Outer skin over the middle of a robotic mower's shell, from nose to tail; it carries the top panel.

- Datum: x from rear axle (nose negative), y from centre line, z from ground; mm.
- Shell crown, centre line (x, z): (−364, 105), (−279, 196), (−153, 230), (−50, 242), (58, 228), (131, 139). Edges at y ±96 (nose), ±140 (middle), ±145 (tail); in the middle it is open to y ±104.
- Ten shell pockets, about 10 deep, screwed from below: (−292, ±62), (−196, ±100), (−80, ±122), (40, ±124), (94, ±78).
- Shell's sprue pad, 8 × 8, at (−26, 113): top at z 240.3.
- Top panel's bosses: (−212, ±26), (−118, ±54), (−32, ±76).
- Stop plunger at x −59 and rain leads near x −165 pass through.
- So do the hatch's two hinge arms, at y ±42: 4 to 5 thick, x −33 to 9 as they swing, down to z 213. Behind each, a fin under 2 thick runs on to x 52; its lower edge rises from z 227 to 238.
- Keypad and switch below, on a face at z 212 with the rocker up to z 216.6, stay reachable: x 23 to 59, y ±76.
- The hatch's 6 × 3 magnet ends at x 84, z 204; its rear edge, x 105, needs finger room.
- A hand reaches in at the tail: 140 wide, up to z 150.
- 150 N down on the panel at x −59. Sun, rain.
- 4,000 yearly.

This is a large visible skin that lies in the sun, so it is ASA, injection moulded. It follows the crown with a 0.3 mm gap and is 3 mm thick. In the middle it spans the shell's opening of 208 mm, and its sag under the 150 N push is to be tested.

Ten bosses hang into the shell's pockets and take screws from below, so none shows. The panel's six bosses get pockets of the same kind in the hood. The push at x −59 falls between the middle and rear pairs, which are 86 mm apart, so by the lever the rear two take about 51 N each and the middle two 24 N each.

One long window lets plunger, hinge arms and rain leads through. A walled well, 40 × 156 mm, leads down to the keypad and ends 1 mm above it; two notches, 4.5 mm wide, in its front wall clear the hatch's fins. A small cup holds the counter-magnet at z 201 to 204, with a 2.5 mm drain beside it. Behind it a 26 mm scoop lets a finger under the hatch. The tail is notched 144 mm wide up to z 160.

The nose is raised by 5 mm and has twelve grooves, 5.4 mm wide and 2.6 mm deep. They face forward, across the mould's pull, so one slide forms them.

The model, in build123d:

```python
"""Hood."""

import math
from bisect import bisect
from functools import cache
from build123d import *

WALL = 3
DRAFT, CORE_DRAFT = 1, 0.6  # on walls, and on ribs, bosses and cored holes
SIDES = (-1, 1)
SPINE = [(-376, 0, 50), (-364, 0, 105), (-355, 0, 145), (-346, 0, 164), (-327, 0, 177), (-279, 0, 196), (-243, 0, 208),
         (-200, 0, 219), (-153, 0, 230), (-100, 0, 238), (-50, 0, 242), (-6, 0, 242), (29, 0, 238), (58, 0, 228),
         (88, 0, 208), (114, 0, 177), (131, 0, 139), (140, 0, 100), (146, 0, 40)]
HOOD_EDGE = [(-365, 102, 50), (-352, 96, 105), (-340, 92, 143), (-329, 91, 163), (-312, 93, 174), (-270, 101, 189),
             (-207, 114, 209), (-143, 126, 225), (-77, 136, 235), (-31, 140, 238), (16, 141, 237), (46, 142, 229),
             (80, 143, 208), (107, 144, 177), (124, 145, 139), (133, 146, 100), (139, 147, 40)]
SHOULDER_EDGE = [(-349, 128, 50), (-330, 118, 106), (-317, 115, 133), (-300, 118, 150), (-262, 138, 157), (-206, 160, 164),
                 (-161, 172, 168), (-111, 180, 172), (-40, 183, 178), (20, 181, 178), (62, 176, 163), (90, 172, 135),
                 (104, 170, 100), (110, 170, 40)]
LEDGE_EDGE = [(-361, 160, 50), (-339, 148, 99), (-326, 145, 122), (-305, 150, 138), (-266, 170, 145), (-210, 194, 148),
              (-165, 207, 152), (-115, 215, 156), (-48, 218, 160), (8, 216, 158), (42, 212, 145), (62, 210, 122),
              (72, 210, 92), (76, 210, 40)]
FAN = Vector(-100, 0, -60)  # all sections of the cover radiate from this line across the mower
FAN_ANGLES = [26, 28, 30, 32, 34, 36, 37.5, 39, 40.5, 42, 43.5, 45, 47, 49.5, 52.5, 56, 60, 65, 70, 76, 82, 88, 94, 100,
              105, 110, 115, 120, 125, 130, 135, 140, 145, 150]
BELT_X, BELT_Z, BELT_SLOPE = -360, 105, 0.048  # the shell's lower edge rises toward the wheels
TAIL_BELT_Z = 100
HOOD_LEVEL, PANEL_LEVEL, SKIN_GAP = 3.3, 8.3, 0.3  # outer faces above the shell's
GRILLE_Y, GRILLE_TOP_Z, GRILLE_LEVEL, GRILLE_RIB, GRILLE_SLOTS, GRILLE_PITCH, GRILLE_SLOT = 64, 162, 8.3, 2.6, 12, 9.4, 5.4
HINGE_Y = 42
CATCH_X = 84
CATCH_Z = 204
CATCH_H = 3
SCOOP_X, SCOOP_Z, SCOOP_D = 108, 178, 26  # lets a finger under the hatch
HANDLE_NOTCH = (72, 160)  # half width and top of the hand's way through the tail
HOOD_WINDOW = [(-178, 28), (-85, 38), (-48, 63), (12, 63)]
KEYPAD_WELL = [(21, 78), (61, 78)]
SHELL_GATE, HOOD_GATE = (-26, 113, 240.3), (-14, 71, 245.1)  # flat pads for the sprues
HOOD_SCREWS = [(-292, 62), (-196, 100), (-80, 122), (40, 124), (94, 78)]
PANEL_SCREWS = [(-212, 26), (-118, 54), (-32, 76)]
BIG = (4.2, 13, 3.3, 4.6, 8.4)
TUB = [(-327, 40), (-285, 86), (-190, 116), (-75, 141), (96, 141)]
TURRET_Z = 212


def lean(height, degrees=DRAFT):
    return height * math.tan(math.radians(degrees))


def pairs(places):
    return [(x, s * y, *rest) for x, y, *rest in places for s in SIDES]


def turned(*profile, at=(0, 0)):
    """A body of revolution about an upright axis, from (r, z) corners."""
    outline = Wire.make_polygon([(r, 0, z) for r, z in profile])
    return Solid.revolve(Face(outline), 360, Axis.Z).translate((*at, 0))


def peg(d, tip, root, at=(0, 0), degrees=DRAFT):
    """A drafted round body, d across at its tip."""
    return turned((0, tip), (d / 2, tip), (d / 2 + lean(abs(root - tip), degrees), root), (0, root), at=at)


def bore(d, z0, z1, at=(0, 0)):
    return peg(d, z0, z1, at, 0)


def pilot(screw, mouth, end, at=(0, 0)):
    """The cored hole in which a screw forms its thread."""
    return peg(screw[2] + 0.1 - 2 * lean(abs(end - mouth), CORE_DRAFT), end, mouth, at, CORE_DRAFT)


def boss(screw, tip, root, at, deep=None):
    """A screw boss with its pilot hole, which starts at the tip."""
    way = math.copysign(1, root - tip)
    return peg(screw[4], tip, root, at, CORE_DRAFT).cut(pilot(screw, tip, tip + way * deep if deep else root + way, at))


def rounded(corners, radii, by, z):
    """A closed outline from the corners of its +y half, moved outward, at a height."""
    radii = list(radii) if isinstance(radii, list) else [radii] * len(corners)
    ring = [Vector(x, y, z) for x, y in [*corners, *((x, -y) for x, y in reversed(corners))]]
    arcs = []
    for k, (p, radius) in enumerate(zip(ring, radii + radii[::-1])):
        u, v = (p - ring[k - 1]).normalized(), (ring[(k + 1) % len(ring)] - p).normalized()
        a, b = Vector(-u.Y, u.X), Vector(-v.Y, v.X)
        turn = math.copysign(1, v.cross(u).Z)
        centre = p - (a + b) / (1 + a.dot(b)) * radius * turn
        arcs.append([centre + n * (radius * turn + by) for n in (a, (a + b).normalized(), b)])
    return Wire([*(Edge.make_three_point_arc(*arc) for arc in arcs),
                 *(Edge.make_line(arcs[k - 1][2], arc[0]) for k, arc in enumerate(arcs))])


def stack(corners, radii, *levels):
    """A body on such an outline, through levels of (outset, z)."""
    return Solid.make_loft([rounded(corners, radii, by, z) for by, z in levels], ruled=True)


def rib(a, b, thick, tip, root, degrees=CORE_DRAFT):
    """A drafted wall from a to b in plan, so thick at its tip."""
    way = (Vector(*b) - Vector(*a)).normalized()
    side, wires = Vector(-way.Y, way.X), []
    for z in (tip, root):
        more = lean(abs(z - tip), degrees)
        p, q, half = Vector(*a, z) - way * more, Vector(*b, z) + way * more, thick / 2 + more
        wires.append(Wire.make_polygon([p - side * half, q - side * half, q + side * half, p + side * half]))
    return Solid.make_loft(wires, ruled=True)


def across(profile, y0=-300, y1=300):
    """A side view, (x, z) corners, drawn out across the mower."""
    return Solid.extrude(Face(Wire.make_polygon([(x, y0, z) for x, z in profile])), (0, y1 - y0, 0))


def belt_z(x):
    return BELT_Z + BELT_SLOPE * (x - BELT_X)


def fan_plane(angle):
    """A section of the cover: local x is the mower's y, local y runs outward from the fan's line."""
    a = math.radians(angle)
    return Plane(FAN, x_dir=(0, 1, 0), z_dir=(math.sin(a), 0, math.cos(a)))


@cache
def shell_lines():
    lines = []
    for points in (SPINE, HOOD_EDGE, SHOULDER_EDGE, LEDGE_EDGE):
        spline = Edge.make_spline([Vector(p) for p in points])
        fine = [spline.position_at(k / 600) for k in range(601)]
        lines.append(([math.degrees(math.atan2(p.Z - FAN.Z, FAN.X - p.X)) for p in fine], fine))
    return lines


@cache
def station(angle):
    """Where the four lines cross a section, and the way they run there."""
    out = []
    for angles, fine in shell_lines():
        k = min(max(bisect(angles, angle), 2), len(fine) - 2)
        share = (angle - angles[k - 1]) / (angles[k] - angles[k - 1])
        out.append((fine[k - 1] + (fine[k] - fine[k - 1]) * share, (fine[k + 1] - fine[k - 2]).normalized()))
    return out


@cache
def section(angle, level):
    """(y, r) of spine, hood edge, shoulder edge and ledge edge at a level above the shell, and last the crown's own edge."""
    plane, ((p0, t0), (p1, t1), (p2, t2), (p3, t3)) = fan_plane(angle), station(angle)
    normal = lambda along, across: along.cross(across).normalized()
    mitre = lambda a, b: (a + b) / (1 + a.dot(b))
    crown = normal(t1, p1 - p0 - Vector(0, p1.Y / 2, 0))
    moves = [(p0, t0, normal(t0, Vector(0, 1, 0))), (p1, t1, mitre(crown, normal(t1, p2 - p1))),
             (p2, t2, mitre(normal(t2, p2 - p1), normal(t2, p3 - p2))), (p3, t3, normal(t3, p3 - p2)), (p1, t1, crown)]
    points = [plane.to_local_coords(p + (m - t * (m.dot(plane.z_dir) / t.dot(plane.z_dir))) * level) for p, t, m in moves]
    return [(p.X, p.Y) for p in points]


def crown_r(angle, level, y):
    (_, middle), *_, (edge_y, edge) = section(angle, level)
    return middle - (middle - edge) * (y / edge_y) ** 2


def crown_z(x, y, level):
    """Height of the crown above a place in plan."""
    low, high = FAN_ANGLES[0], FAN_ANGLES[-1]
    for _ in range(22):
        point = fan_plane(angle := (low + high) / 2).from_local_coords((y, crown_r(angle, level, y)))
        low, high = (angle, high) if point.X < x else (low, angle)
    return point.Z


def hoop(angle, middle, rest):
    """A closed section: an arc across the spine at r = middle to the first of rest, then straight runs, mirrored."""
    at = lambda y, r: fan_plane(angle).from_local_coords((y, r))
    (y, r), rest = rest[0], [*rest, (rest[-1][0], 60)]
    round_about = [at(*p) for p in rest] + [at(-y, r) for y, r in reversed(rest)]
    return Wire([Edge.make_bezier(at(-y, r), at(0, 2 * middle - r), at(y, r)),
                 *(Edge.make_line(a, b) for a, b in zip(round_about, round_about[1:]))])


def hoops(shape, first=FAN_ANGLES[0], last=FAN_ANGLES[-1]):
    return Solid.make_loft([hoop(angle, *shape(angle)) for angle in FAN_ANGLES if first <= angle <= last])


@cache
def dome(level):
    """The crown alone, carried on beyond the hood's edge."""
    def shape(angle):
        y = station(angle)[1][0].Y + 8 + level
        return crown_r(angle, level, 0), [(y, crown_r(angle, level, y)), (y + 60, 100)]
    return hoops(shape)


def below_belt(above=0.0):
    return across([(-450, belt_z(-450) + above), (-60, belt_z(-60) + above), (60, TAIL_BELT_Z + above), (250, TAIL_BELT_Z + above),
                   (250, -100), (-450, -100)])


def handle_notch():
    half, top = HANDLE_NOTCH
    with BuildPart() as notch:
        with BuildSketch(Plane.YZ.offset(TUB[-1][0])) as outline:
            Polygon((-half - 4, 80), (half + 4, 80), (half, top), (-half, top), align=None)
            fillet(outline.vertices().group_by(Axis.Y)[-1], 15)
        extrude(amount=70)
    return notch.part


def seat_z(x, y, level):
    """Where a boss that hangs from the crown at this level ends."""
    return round(min(crown_z(x + d, y, level) for d in (-2, 2)) - 10.5)


def cups(places, level, wall):
    """Pockets in a skin that take the bosses of the skin above; wall 0 is their inside."""
    r = BIG[4] / 2 + 0.8 + wall
    return [Solid.make_loft([Wire.make_circle(r + lean(up, 1.5), Plane((x, y, seat_z(x, y, level) - wall * 1.2 + up))) for up in (0, 14, 28)])
            for x, y in pairs(places)]


def cup_holes(places, level):
    return [bore(BIG[3], seat_z(x, y, level) - 5, seat_z(x, y, level) + 1, (x, y)) for x, y in pairs(places)]


def gate_pad(at, more=0.0):
    x, y, z = at
    return rib((x - 4 - more, y), (x + 4 + more, y), 8 + 2 * more, z + more, z - 2, 10)


def grille_outline(x, by, up=0.0):
    """The grille seen from ahead, with its arched top."""
    foot, half, top = 80, GRILLE_Y + by, GRILLE_TOP_Z + by + up
    corners = [(x, half - 5, top - 9), (x, half + 1, foot), (x, -half - 1, foot), (x, 5 - half, top - 9)]
    return Wire([Edge.make_three_point_arc(corners[-1], (x, 0, top), corners[0]), *(Edge.make_line(a, b) for a, b in zip(corners, corners[1:]))])


def grille_prism(by, flare=0.0, ahead=0.0):
    return Solid.make_loft([grille_outline(-385 - ahead, by - 20 * flare, -15 * flare), grille_outline(-330, by + 10 * flare, 20 * flare)], ruled=True)


def hood_room(level=SKIN_GAP):
    with BuildPart() as behind_grille:
        add(grille_prism(level - 3, 0.3))
        add(dome(level + GRILLE_LEVEL - GRILLE_RIB - HOOD_LEVEL), mode=Mode.INTERSECT)
    with BuildPart() as room:
        add(dome(level))
        add(behind_grille.part)
    return room.part


def keypad_well(wall):
    return stack(KEYPAD_WELL, 8, (wall, TURRET_Z + 1 - 3 * (wall < 1)), (wall + 1.5, 262))


def catch_cup(wall):
    return peg(15 + 2 * wall, CATCH_Z - CATCH_H - wall, 262, (CATCH_X, 0), 3)


def fin_notches(start=6, wide=4.5):
    """In the wall of the keypad's well, for the hatch's fins."""
    return [rib((start, y), (22, y), wide, 227, 260, 3) for _, y in pairs([(0, HINGE_Y)])]


def scoop(wall):
    return peg(SCOOP_D + 2 * wall, SCOOP_Z - wall, 230, (SCOOP_X, 0), 3)


def shape(angle):
    y = station(angle)[1][0].Y
    return crown_r(angle, HOOD_LEVEL, 0), [(y - 3, crown_r(angle, HOOD_LEVEL, y - 3)), (y, crown_r(angle, 1.2, y))]

with BuildPart() as frame:
    add(grille_prism(1, 0.5))
    add(dome(GRILLE_LEVEL), mode=Mode.INTERSECT)
with BuildPart() as slots:
    with BuildSketch(Plane.YZ.offset(-390)):
        with Locations((0, 140)), GridLocations(GRILLE_PITCH, 0, GRILLE_SLOTS, 1):
            Rectangle(GRILLE_SLOT, 100)
    extrude(amount=55)
    add(grille_prism(-4), mode=Mode.INTERSECT)
    add(dome(GRILLE_LEVEL - GRILLE_RIB), mode=Mode.SUBTRACT)
with BuildPart() as room:
    add(hood_room())
    add([*cups(PANEL_SCREWS, PANEL_LEVEL - WALL, 2.5), keypad_well(2.5), catch_cup(2.5), scoop(2.5)], mode=Mode.SUBTRACT)
    add([boss(BIG, seat_z(x, y, SKIN_GAP), 262, (x, y)) for x, y in pairs(HOOD_SCREWS)], mode=Mode.SUBTRACT)
with BuildPart() as hood:
    add(hoops(shape))
    add([frame.part, gate_pad(HOOD_GATE)])
    add(slots.part, mode=Mode.SUBTRACT)
    add(room.part, mode=Mode.SUBTRACT)
    add([below_belt(), gate_pad(SHELL_GATE, 0.5), handle_notch()], mode=Mode.SUBTRACT)
    add([stack(HOOD_WINDOW, 8, (0, 200), (2, 260)), keypad_well(0), catch_cup(0), scoop(0)], mode=Mode.SUBTRACT)
    add(fin_notches(), mode=Mode.SUBTRACT)
    add(bore(2.5, CATCH_Z - CATCH_H - 4, CATCH_Z - CATCH_H + 1, (CATCH_X - 5.2, 0)), mode=Mode.SUBTRACT)  # drain
    add(cups(PANEL_SCREWS, PANEL_LEVEL - WALL, 0), mode=Mode.SUBTRACT)
    add(cup_holes(PANEL_SCREWS, PANEL_LEVEL - WALL), mode=Mode.SUBTRACT)

result = hood.part
```
